500 times a year, a ball screw nut has to be held over the end of a robot's arm, in line with a second nut below it within a few hundredths of a millimetre, and to lift off and return to the same place. From the screw's axis, two level rails 11 mm wide run at ±54.5 mm and end 1 mm behind it; each has M5 threads 10 and 56 mm behind and a 5 mm dowel 33 mm behind, standing 8 mm high. The nut drops in from above with a 65.97 mm pilot, an 86 mm flange and six M5 screws on a 75 mm circle, pushes with 900 N at most along its axis, and a plastic hood stands 50 mm ahead.

The nut has to bridge two rails, so a plain plate serves. It is laser cut from 10 mm 6061-T6 with the bore undersize. Then the 66 mm H7 bore, dowel holes and threads are machined in one set-up, because their relation sets the alignment; the dowel holes lie within 0.02 mm.

One dowel hole is round, 5.02 mm, and the other is a slot 5.02 mm wide and 5.5 mm long, with its length across the rails. Both are a slip fit, which lets the plate lift off by hand and return to its place. With two round holes it might bind or not go on at all: the holes lie within 0.02 mm and the rails' dowels within 0.04 mm, so the two spacings can differ by 0.06 mm, and over 5 m6 dowels the play is only 0.008 to 0.028 mm. The slot leaves its dowel 0.19 mm either way, even if it comes out 0.1 mm short. Four M5 screws hold it down against the nut's push. At 10 mm the plate also covers the 8 mm dowels.

The rails end behind the axis, so the plate runs on to a rounded nose 47 mm ahead, inside the hood, and closes the ring round the nut.

Taken as a beam across the rails, it sees 450 N × 54.5 mm = 24.5 N m. Through bore and threads 37 mm of width remains, which gives 40 MPa even without the nut's stiff flange.

CAD program (build123d, mm):

```python
"""Nut plate. Bridges the rails and holds the ball screw nut in line with the spline nut."""

import math
from typing import NamedTuple
from build123d import *

UP = (0, 0, 1)
DOWN = (0, 0, -1)
PITCH = {3: 0.5, 4: 0.7, 5: 0.8, 6: 1, 10: 1.5}
TAP_DRILL = {3: 2.5, 4: 3.3, 5: 4.2, 6: 5, 10: 8.5}
CLEAR = {3: 3.4, 4: 4.5, 5: 5.5, 6: 6.6, 8: 9, 10: 11}
LEAD_IN = 0.5


class Holes(NamedTuple):
    """Like holes: diameter or thread size, their mouths, the way in, and the depth of the hole or thread."""
    d: float
    at: list
    way: tuple
    depth: float
    kind: str = "drill"  # drill, flat (counterbore), ream or tap
    through: bool = False
    sink: float = 0  # diameter of a countersink

    @property
    def drilled(self):
        """Depth of the full diameter that the drill leaves."""
        return self.depth + (0 if self.through else 2 * PITCH[self.d] if self.kind == "tap" else 1 if self.kind == "ream" else 0)


def circle(count, pcd, z, start=0, x=0):
    turns = [math.radians(start + 360 * k / count) for k in range(count)]
    return [(x + pcd / 2 * math.cos(t), pcd / 2 * math.sin(t), z) for t in turns]


def grid(xs, ys, zs):
    return [(x, y, z) for z in zs for y in ys for x in xs]


def either(value, middle=0):
    return (middle - value, middle + value)


PLATE = 10
NUT_RING = 66
NUT_PCD = 75
NUT_PLATE_X = (-66, -1)
NUT_PLATE_NOSE = 47
RAIL_Y = 54.5
RAIL_W = 11
NUT_PLATE_HOLES = Holes(CLEAR[5], grid((-56, -10), either(RAIL_Y), [PLATE]), DOWN, PLATE, through=True)
NUT_PLATE_DOWEL = Holes(5.02, [(-33, -RAIL_Y, PLATE)], DOWN, PLATE, "ream", True)  # a slip fit; the dowels are tight in the rails
NUT_PLATE_SLOT, NUT_PLATE_SLOT_AT = (5.02, 5.5), (-33, RAIL_Y)  # over the other dowel; long across the rails, as the dowels' spacing varies
NUT_PLATE_TAPS = Holes(5, circle(6, NUT_PCD, PLATE), DOWN, PLATE, "tap", True)


def spun(points):
    """A solid of revolution about Z from (radius, z) corners."""
    return Solid.revolve(Face(Wire.make_polygon([(r, 0, z) for r, z in points])), 360, Axis.Z)


def turned(points, x=0, mode=Mode.ADD):
    with BuildSketch(Plane.XZ.shift_origin((x, 0, 0))) as section:
        Polygon(*points, align=None)
    revolve(section.sketch, Axis((x, 0, 0), UP), mode=mode)


def seat(d, mouth, floor, x=0):
    """A bore with a lead-in at its mouth."""
    turned([(0, mouth), (d / 2 + LEAD_IN, mouth), (d / 2, mouth + math.copysign(LEAD_IN, floor - mouth)), (d / 2, floor), (0, floor)], x, Mode.SUBTRACT)


def drill(*patterns):
    for holes in patterns:
        r, sink = holes.d / 2, holes.sink / 2
        points = [(0, 0), *([(sink, 0), (r, sink - r)] if sink else [(r, 0)]), (r, holes.depth)]
        if holes.through or holes.kind == "flat":
            points.append((0, holes.depth))
        else:
            core = {"tap": TAP_DRILL.get(holes.d, 0) / 2, "ream": r - 0.1}.get(holes.kind, r)
            points += [(core, holes.depth), (core, holes.drilled)] * (core < r) + [(0, holes.drilled + 0.6 * core)]
        with Locations(*[Plane(p, z_dir=holes.way) for p in holes.at]):
            add(spun(points), mode=Mode.SUBTRACT)


def rounded(corners, z=0):
    """A level face from corners (x, y, radius)."""
    with BuildSketch(Plane.XY.offset(z)) as plan:
        Polygon(*[c[:2] for c in corners], align=None)
        for x, y, radius in corners:
            if radius:
                fillet(plan.vertices().sort_by_distance((x, y, 0))[0], radius)
    return plan.sketch.face()


def nut_plate_outline():
    edge = RAIL_Y + RAIL_W / 2
    back, front = NUT_PLATE_X
    return rounded([(back, -edge, 5), (front, -edge, 10), (NUT_PLATE_NOSE, -27, 40), (NUT_PLATE_NOSE, 27, 40), (front, edge, 10), (back, edge, 5)])


def dowel_slot():
    with BuildSketch() as slot:
        with Locations(NUT_PLATE_SLOT_AT):
            RectangleRounded(*NUT_PLATE_SLOT, 2)
    return slot.sketch


with BuildPart() as part:
    extrude(nut_plate_outline(), PLATE, dir=UP)
    seat(NUT_RING, PLATE, 0)
    extrude(dowel_slot(), PLATE, dir=UP, mode=Mode.SUBTRACT)
    drill(NUT_PLATE_HOLES, NUT_PLATE_DOWEL, NUT_PLATE_TAPS)

result = part.part
```
